A shop freezer draws room air in at the front of its machine compartment, and this part must keep air heated by the condenser from returning there. From the cabinet's centreline, its front face and the shop floor (x, y, z in mm), the compartment runs from z 96 to 421; front flanges outside x ±302.5 have M4 threads at x ±314.5, z 130 and 320, with nut heads 0.5 proud, and brackets lie on the same flanges outside x ±319.6, from z 200 to 300; floor rivets stand 2 high; the condenser's finned face, 277 × 274, is centred at x 78, z 262, y 104, behind a foam seal squeezed to 4; and a hinge plate covers the right flange above z 344, from x 298.5, and slides 3 either way along x to level the door. It also carries a control box by screws at x -275 and -110, z 312, on its rear wall and at y 30, z 312, on its left, and passes a 20 mm cable grommet at x -250, z 372; 3,000 are needed a year.

The part has to join the front flanges to a condenser face 104 mm further back, so I fold one sheet into a shallow box, open to the front. It is 0.91 mm galvanised steel, laser-cut and bent four times, with no tool to pay for.

The rear wall stands at y 100, where the 4 mm seal meets it. Its 284 × 274 mm opening matches the finned face, with 5 mm corner radii. The side walls stand at x ±296.5, 6 mm inside the cabinet's flanges. Outward flanges reach x ±319, 0.6 mm short of the brackets, and take four M4 screws through 4.5 mm holes.

The right flange and the first 4 mm of its wall are cut away above z 339, clear of the hinge plate. Pilot holes of 3.2 mm take the control box's tapping screws. The lower edge passes 1 mm above the rivet heads, and the upper edge stops 1 mm below the ceiling. Some air can leak through these gaps, but the main path is closed.

CAD program (CadQuery, mm):

```python
"""Bulkhead. Keeps the condenser's warm air from coming back to the grille. Its depth sets the unit's weight back, against the open door."""

import cadquery as cq

W = 685
BASE_Z, DECK_Z = 95, 421  # undersides of the base pan and of the insulated box
PANEL = 0.91
STOUT = 1.21
FACE = 40
FACE_X = W / 2 - FACE
FLOOR_Z = BASE_Z + STOUT
CLEAR = 4.5
PILOT = 3.2
NUT_HEAD = 0.5
BULKHEAD_Y = -NUT_HEAD
UNIT_Z = FLOOR_Z + NUT_HEAD
RIVET_HEAD = 2
CONTROL_Z = 372
BULKHEAD_X = FACE_X - 6
CONTROL_LOW = 338
DOOR_Z = 430
COLLAR_T = 2
HINGE_LOW = DOOR_Z - COLLAR_T
CLOSER_LEG = 84
LINE_X = 255
UNIT_W = 380
UNIT_H = 310
STUB_X = UNIT_W / 2 - 13
PLENUM, AIR_W, AIR_H = 100, UNIT_W - 96, UNIT_H - 36  # the bulkhead's depth and its opening
UNIT_X = LINE_X - STUB_X
UNIT_MID = UNIT_H / 2 + 10
WAY_X = -250
CONDUIT = 20

BULKHEAD_SCREWS = [(s * (FACE_X + 12), z) for s in (-1, 1) for z in (130, 320)]
CONTROL_SCREWS = [(x, CONTROL_LOW - 26) for x in (-275, -110)]


def block(x0, x1, y0, y1, z0, z1):
    return cq.Workplane("XY", origin=(x0, y0, z0)).box(x1 - x0, y1 - y0, z1 - z0, centered=False)


half, x = FACE_X + 16.5, BULKHEAD_X
low, high = FLOOR_Z + RIVET_HEAD + 1, DECK_Z - 1
near = [(half, BULKHEAD_Y), (x, BULKHEAD_Y), (x, PLENUM), (-x, PLENUM), (-x, BULKHEAD_Y), (-half, BULKHEAD_Y)]
far = [
    (half, BULKHEAD_Y - PANEL),
    (x - PANEL, BULKHEAD_Y - PANEL),
    (x - PANEL, PLENUM - PANEL),
    (PANEL - x, PLENUM - PANEL),
    (PANEL - x, BULKHEAD_Y - PANEL),
    (-half, BULKHEAD_Y - PANEL),
]
bulkhead = cq.Workplane("XY", origin=(0, 0, low)).polyline(near + far[::-1]).close().extrude(high - low)

# bends, with an inside radius of the sheet's thickness
inside = [near[1], far[2], far[3], near[4]]
outside = [far[1], near[2], near[3], far[4]]
for corners, radius in ((inside, PANEL), (outside, 2 * PANEL)):
    for cx, cy in corners:
        corner = cq.selectors.NearestToPointSelector((cx, cy, (low + high) / 2))
        bulkhead = bulkhead.edges("|Z").edges(corner).fillet(radius)

bulkhead = bulkhead.cut(block(x - 5, W, -5, 4, HINGE_LOW - CLOSER_LEG - 5, DECK_Z))  # lower hinge

opening = (
    cq.Workplane("XZ", origin=(UNIT_X, PLENUM, UNIT_Z + UNIT_MID))
    .rect(AIR_W, AIR_H)
    .extrude(PANEL)
    .edges("|Y")
    .fillet(5)
)
bulkhead = bulkhead.cut(opening)

flanges = cq.Workplane("XZ", origin=(0, BULKHEAD_Y, 0))
back = cq.Workplane("XZ", origin=(0, PLENUM, 0))
side = cq.Workplane("YZ", origin=(-x, 0, 0))
bulkhead = (
    bulkhead.copyWorkplane(flanges)
    .pushPoints(BULKHEAD_SCREWS)
    .circle(CLEAR / 2)
    .cutBlind(PANEL)
    .copyWorkplane(back)
    .pushPoints(CONTROL_SCREWS)
    .circle(PILOT / 2)
    .cutBlind(PANEL)
    .copyWorkplane(side)
    .pushPoints([(30, CONTROL_LOW - 26)])
    .circle(PILOT / 2)
    .cutBlind(PANEL)
    .copyWorkplane(back)
    .pushPoints([(WAY_X, CONTROL_Z)])
    .circle(CONDUIT / 2)
    .cutBlind(PANEL)
)

result = bulkhead
```
